Design the rocking stem of a faucet's mixing valve. It turns the lever's tilt into the sliding of a disc, and it stops the tilt at both ends. Datum: the pivot pin's axis, along y; z points to the handle.

- Pin: 3 mm, in a holder with a slot 9.2 mm wide at its narrowest.
- The holder's top is at z 5 and 18.8 mm across. Its slot is open there from x −7.5 to +5.3.
- Shut, the stem is upright. Open, its handle end leans 22° toward −x.
- At assembly the housing's neck, 19.0 mm in bore, passes down over the upright stem to z 3.
- Below, it drives a slot 4.6 mm wide, open from z −8 down to the disc's face at z −14, and pushes its walls at z −11.3; travel 4.4 mm, equal to both sides.
- Above, a square socket, 9.2 mm narrowing to 9.0, covers z 11.5 to 19.5. An M4 screw comes down the middle to z 11.5.
- The user may push 45 N at 77 mm from the stem's axis, also with the disc seized.
- 40,000 a year.

Every working outline lies in the plane of the tilt, so the stem is one profile, 9 mm thick throughout. That suits pressing and sintering in stainless steel: at this volume the die replaces nearly all milling. Only the pin hole is reamed and the M4 hole drilled and tapped.

The arm is 11.5 mm long and set 11° off the stem, so that 22° of tilt moves its tip 2.2 mm to each side. The tip is 4.5 mm round. With the disc seized, 45 N at the lever becomes 45 × 77 / 11.3 = 307 N. The arm's 3 mm neck, 4 mm above the tip's centre, then sees 307 × 4 / 13.5 = 91 MPa.

Two shoulders end the tilt. One is square to the stem and the other is cut at 22°, so each lands flat on the holder's top.

The upper end is a 9 mm square that fills the socket. Its thread is 9.5 mm deep, so the screw cannot bottom.

CAD program (CadQuery, mm):

```python
"""Stem. The pivot pin's axis is at z 52 here, along y; z points to the handle."""

from math import sqrt
import cadquery as cq

SLIP = 0.1  # play of the shut shoulder in the housing's neck
BOSS_END = 52
TILT = 22
SCREW_D = 4
SCREW_L = 30
SCREW_Z = 93.5
HOLDER_TOP = 57
BARREL_D = 19
STEM_W = 9
STEM_END = 71.5
STEM_ARM = 11.5
TIP_D = 4.5
PIN_D = 3
PIVOT_Z = BOSS_END


def tilted(body, angle):
    """Leans a body over about the pivot."""
    return body.rotate((0, 0, PIVOT_Z), (0, 1, PIVOT_Z), angle)


def make_stem_blank():
    """Its two shoulders land on the holder's top, shut and fully open."""
    shoulder, reach, shut = HOLDER_TOP - PIVOT_Z, BARREL_D / 2, sqrt(BARREL_D ** 2 - STEM_W ** 2) / 2 - SLIP  # shut, they pass the housing's neck
    half, height = STEM_W / 2, STEM_END - PIVOT_Z
    pivot = cq.Workplane("XZ", origin=(0, 0, PIVOT_Z))

    post = pivot.moveTo(0, height / 2).rect(STEM_W, height).extrude(half, both=True)
    knuckle = pivot.circle(half).extrude(half, both=True)
    shut_shoulder = (
        pivot.polyline([(0, shoulder), (shut, shoulder), (shut, shoulder + 2.5), (half, shoulder + 5.5), (0, shoulder + 5.5)])
        .close()
        .extrude(half, both=True)
        .edges("|Y").edges(">X").edges(">Z")
        .fillet(1)
    )
    open_shoulder = (
        pivot.polyline([(-reach, shoulder), (-half, shoulder), (-half, shoulder + 5.5), (-reach, shoulder + 2)])
        .close()
        .extrude(half, both=True)
        .edges("|Y").edges("<X").edges(">Z")
        .fillet(1)
    )
    arm = (
        pivot.polyline([(-4, -1), (-1.5, 4 - STEM_ARM), (-1.5, -STEM_ARM), (1.5, -STEM_ARM), (1.5, 4 - STEM_ARM), (4, -1)])
        .close()
        .extrude(half, both=True)
    )
    tip = pivot.moveTo(0, -STEM_ARM).circle(TIP_D / 2).extrude(half, both=True)
    flat = pivot.moveTo(0, -STEM_ARM - TIP_D / 2).rect(TIP_D, 1).extrude(half, both=True)
    arm = arm.union(tip).cut(flat)

    return (
        post.union(knuckle)
        .union(shut_shoulder)
        .union(tilted(open_shoulder, TILT))
        .union(tilted(arm, TILT / 2))
    )


STEM_TAP = STEM_END - SCREW_Z + SCREW_L + 1.5

blank = make_stem_blank()
pin_hole = cq.Workplane("XZ", origin=(0, 0, PIVOT_Z)).circle((PIN_D + 0.05) / 2).extrude(STEM_W, both=True)

# The tapped hole, with its drilled end and 118 degree point
drill_d = SCREW_D - 0.7
tap_end = STEM_END - STEM_TAP
screw_hole = (
    cq.Workplane("XZ")
    .polyline([
        (0, STEM_END),
        (SCREW_D / 2, STEM_END),
        (SCREW_D / 2, tap_end),
        (drill_d / 2, tap_end),
        (drill_d / 2, tap_end - 2),
        (0, tap_end - 2 - 0.3 * drill_d),
    ])
    .close()
    .revolve(360, (0, 0, 0), (0, 1, 0))
)

result = blank.cut(pin_hole).cut(screw_hole)
```
